- This shaft turns three cams under the bond site of a wire bonder. One raises the heater, one lifts the strip clamp, one marks the home position.
- Datum: midway between two bearing walls; z along the shaft.
- The walls' inner faces are at z = ±92. Flush with them sit ball bearings 8 x 16 x 5, whose inner rings are 10.6 mm outside.
- A belt pulley with an 8 mm bore and a slit clamp hub, which grips a plain shaft, sits at z = -121.5 to -105. The belt pulls up to 65 N at z = -117.
- The cams have 10 mm bores and M3 set screws at z = -56, -37 and 61, all on one side. Their angles to each other must be right without adjustment.
- Springs and weights press up to 70 N on the heater cam at z = -45, with a 1.8 mm throw. Bond height must hardly change under the 1.6 N bond force.
- Motion: 148° and back, 0.2 s each way.
- Yearly number: 400.

Stiffness sets the diameter, since any sag of the shaft lowers the heater.

- **Middle:** 9.98 mm, a sliding fit in the cams. Under 70 N it sags about 70 x 49.5² x 139.5² / (3 x 210,000 x 487 x 189) = 0.06 mm, where 8 mm throughout would give 0.14. That sag is constant; the 1.6 N bond force adds about 1.3 µm.
- **Shoulders at z = ±92:** they locate the shaft between the bearings and, at 9.98 mm, touch only the inner rings.
- **Journals:** 8.005 mm, a light press in the bearings. The left one runs on to z = -122 for the pulley. There the belt gives 65 x 22.5 / (π x 8³ / 32) = 29 MPa.
- **Flat:** a single one, 4.5 mm from the axis from z = -62 to 70. All three set screws bear on it, so tightening them brings the cams into phase.

C45 is strong enough unhardened, because the rollers run on the cams. The ends are turned and the flat is milled; journals and cam seats are then ground in one holding, so they run true to each other. Oil protects the steel.

The part in CadQuery (millimetres):

```python
"""Camshaft."""

import cadquery as cq

STAND_Y = 104
STAND_T = 12
CAM_SHAFT_D = 10
CAM_JOURNAL = 8.005
CAM_FLAT = (-62, 70)
CAM_ENDS = (-122, 99)

shoulder = STAND_Y - STAND_T

journals = (
    cq.Workplane("XY", origin=(0, 0, CAM_ENDS[0]))
    .circle(CAM_JOURNAL / 2)
    .extrude(CAM_ENDS[1] - CAM_ENDS[0])
    .faces("<Z or >Z")
    .edges()
    .chamfer(0.5)
)
shaft = cq.Workplane("XY").circle((CAM_SHAFT_D - 0.02) / 2).extrude(shoulder, both=True)

# flat for the cams' set screws
flat = cq.Workplane("XY", origin=(CAM_SHAFT_D / 2 - 0.5, 0, CAM_FLAT[0])).box(
    CAM_SHAFT_D / 2 + 0.5, 10, CAM_FLAT[1] - CAM_FLAT[0], centered=(False, True, False)
)

result = journals.union(shaft).cut(flat)
```
